Two parallel links of a lifting arm are joined part way along by a pair of tie plates. Each link, a box section 100 mm wide, needs a rigid cross-tube for the ties' pin, centred on the link and square to it. The plates' inner faces are 240 mm apart. The pin is 30 mm thick and turns slowly, by 37° each way, in two flanged dry bushes: 34 mm outside, 24 mm long under a flange 2 mm thick and 42 mm across. At the end of the lift the ties pass up to 15 kN from one link to the other. 300 a year, for a dusty hall.

The flanges of the bushes run against the tie plates, so they fix the length. 235.6 mm plus two flanges of 2 mm leaves 0.2 mm at each side, and the plates can't wander.

Each end is bored to 34 mm for a bush, 28 mm deep so that the bush never touches bottom. Between them the bore is 31 mm, which clears the pin by half a millimetre all round and leaves the wall thick. With 7.5 kN on each bush, about 55 mm outside the link's wall, a 56 mm outside diameter sees 26 MPa. It also gives the 42 mm flange a full face to sit on. So that the flange reaches that face, both bores' mouths are opened to 1.7 mm at 45°. A wrapped bush has a fillet of about 1 mm under its flange, and with a chamfer of only 0.5 mm, as on the other edges, it would ride on the edge and use up much of the 0.2 mm at its side. The wider mouth still leaves the flange a flat ring from 37.4 to 42 mm across.

Turned S355 tube suits a piece that is welded into the link. The seats are finish-bored after welding so that both bushes share one axis.

The model, in FreeCAD:

```python
"""Tie boss."""

import FreeCAD as App
import Part
from FreeCAD import Vector

SMALL_EDGE = 0.5
BUSH_MOUTH = 1.7  # at 45 degrees; it clears the fillet under a bush's flange
TIE_BOSS_D = 56
TIE_Y = 120
TIE_BUSH = (30, 34, 26, 42)
TIE_BOSS = TIE_Y - 2.2


def flank(outline, edge, inside=False, mouth=None):
    """The (radius, z) corners of a turned outline, with a lead-in chamfer on each exposed edge; the two ends may have their own."""
    z, steps, way, points = outline[0], outline[1:], -1 if inside else 1, []
    for k, (d, top) in enumerate(steps):
        low, high = (min(edge, max(way * (d - steps[n][0]) / 2, 0)) if 0 <= n < len(steps) else mouth or edge for n in (k - 1, k + 1))
        points += [(d / 2 - way * low, z), (d / 2, z + low)] if low else [(d / 2, z)]
        points += [(d / 2, top - high), (d / 2 - way * high, top)] if high else [(d / 2, top)]
        z = top
    return points


def half_section(points):
    corners = [Vector(r, 0, z) for r, z in points]
    return Part.Face(Part.makePolygon(corners + corners[:1]))


def sleeve(outside, inside, edge=1, mouth=None):
    points = flank(outside, edge) + flank(inside, edge, True, mouth)[::-1]
    return half_section(points).revolve(Vector(0, 0, 0), Vector(0, 0, 1), 360)


def plain(d, z0, z1):
    return z0, (d, z1)


TIE_BOSS_OUTLINES = plain(TIE_BOSS_D, -TIE_BOSS, TIE_BOSS), (-TIE_BOSS, (TIE_BUSH[1], 28 - TIE_BOSS), (31, TIE_BOSS - 28), (TIE_BUSH[1], TIE_BOSS))

result = sleeve(*TIE_BOSS_OUTLINES, SMALL_EDGE, BUSH_MOUTH)
Part.show(result)
```
